Between a servo and the robot arm that it turns, this part carries the arm in a deep-groove bearing. Heights count upward from the servo horn's face. The horn is 20 mm across, with a 0.5 mm chamfer round its face, four M2 threads on a 14 mm circle and a centre screw. The bearing's inner ring, 40 mm bore, 46.5 mm outside and 12 mm high, starts at 1.15 mm; the arm's bracket lies on top of it and must clamp it, with four M3 screws at (±13.5, ±10) mm. Fixed parts beside the hub begin at 55.5 mm diameter; under it, the heads of the servo's case screws reach up to 2.05 mm below the horn's face. The horn screws are driven from above before the bracket goes on. The servo stalls at 2 N m and the arm tips the bearing with 1.4 N m. Indoors; 600 a year.

Horn and bearing must share one axis, which points to turning. The seat, shoulder and cup are cut from 6061-T6 bar in one chucking, then the horn's recess, and the holes are drilled in a jig.

The spigot is 39.98 mm across, a slip fit in the bearing. It is 11.85 mm high, 0.15 mm shorter than the ring, so the bracket's screws clamp the ring and not the hub. A 45 mm flange forms the shoulder below and stays clear of the fixed parts, by 5.25 mm at its side and 1.05 mm above the screw heads.

Underneath, a recess 20.1 mm wide and 1 mm deep centres the horn. The horn's chamfer leads it in by itself and takes 0.5 mm of that depth, so the recess's mouth is widened by only 0.1 mm, which leaves 0.4 mm to guide the horn. A mouth of 0.3 mm would leave 0.2 mm, and a slightly larger chamfer would use that up. From above, a 22 mm cup goes down to a 2 mm floor, so short M2 screws and their driver reach the 14 mm circle. At stall each screw position carries 2000/(4 × 7) = 71 N.

The M3 threads are 6 mm deep and lie in the wall between cup and spigot, with 1.7 mm of metal outside them.

CAD program (build123d, mm):

```python
"""Hub. Takes the base horn in its pilot, z = 0, and the inner ring of bearing 6908 on its spigot."""

import math
from build123d import *

PLATE = 1.9
M2_HOLE = 2.4
WASHER_T = 0.5
NUT_H = 2.4
CASE_H = 40
HORN_SPAN = 51.1
HORN_D = 20
HORN_PCD = 14
CENTRE_HOLE = 6.5
CASE = CASE_H / 2
HORN = HORN_SPAN / 2
POST_SPACER = WASHER_T + NUT_H
BEARING_BORE = 40
BEARING_H = 12
SPIGOT_D, SPIGOT_H = BEARING_BORE - 0.02, BEARING_H - 0.15  # a slip fit, and short, so that the inner ring is clamped
HUB_FLANGE_D, HUB_CUP_D, HUB_FLOOR, HUB_PILOT, HUB_THREAD = 45, 22, 2, 1, 6
HUB_SCREWS = [(x, y) for x in (-13.5, 13.5) for y in (-10, 10)]
HUB_SEAT = POST_SPACER + 2 * PLATE - (HORN - CASE)  # from the base horn's face up to the bearing


def polar(r, degrees, about=(0, 0)):
    return about[0] + r * math.cos(math.radians(degrees)), about[1] + r * math.sin(math.radians(degrees))


def outline(points):
    """A face through corners (x, y) or (x, y, radius)."""
    corners = []
    for k, p in enumerate(points):
        here = Vector(p[:2])
        back, on = ((Vector(q[:2]) - here).normalized() for q in (points[k - 1], points[(k + 1) % len(points)]))
        r, half = p[2] if len(p) > 2 else 0, math.radians(back.get_angle(on)) / 2
        corners.append((here + back * r / math.tan(half), here + (back + on).normalized() * (r / math.sin(half) - r), here + on * r / math.tan(half), r))
    edges = []
    for (start, middle, end, r), following in zip(corners, corners[1:] + corners[:1]):
        if r:
            edges.append(Edge.make_three_point_arc(start, middle, end))
        if (following[0] - end).length > 1e-6:
            edges.append(Edge.make_line(end, following[0]))
    face = Face(Wire(edges))
    return face if face.normal_at().Z > 0 else -face


HORN_HOLES = [polar(HORN_PCD / 2, 90 * k) for k in range(4)]

top, lead = HUB_SEAT + SPIGOT_H, 0.5
with BuildPart() as hub:
    section = [(CENTRE_HOLE / 2, 0), (HORN_D / 2 + 0.05, 0), (HORN_D / 2 + 0.05, 0.1 - HUB_PILOT), (HORN_D / 2 + 0.15, -HUB_PILOT), (HUB_FLANGE_D / 2, -HUB_PILOT), (HUB_FLANGE_D / 2, HUB_SEAT), (SPIGOT_D / 2, HUB_SEAT)]  # a small mouth, as the horn's own chamfer leads it in
    section += [(SPIGOT_D / 2, top - lead), (SPIGOT_D / 2 - lead, top), (HUB_CUP_D / 2, top), (HUB_CUP_D / 2, HUB_FLOOR), (CENTRE_HOLE / 2, HUB_FLOOR)]
    revolve(Plane.XZ * outline(section), Axis.Z)
    with Locations(*HORN_HOLES):
        Cylinder(M2_HOLE / 2, 2 * HUB_FLOOR, mode=Mode.SUBTRACT)
    with Locations((0, 0, top)), Locations(*HUB_SCREWS):
        Cylinder(1.5, 2 * HUB_THREAD, mode=Mode.SUBTRACT)
        Cylinder(1.25, 2 * (HUB_THREAD + 2), mode=Mode.SUBTRACT)

result = hub.part
```
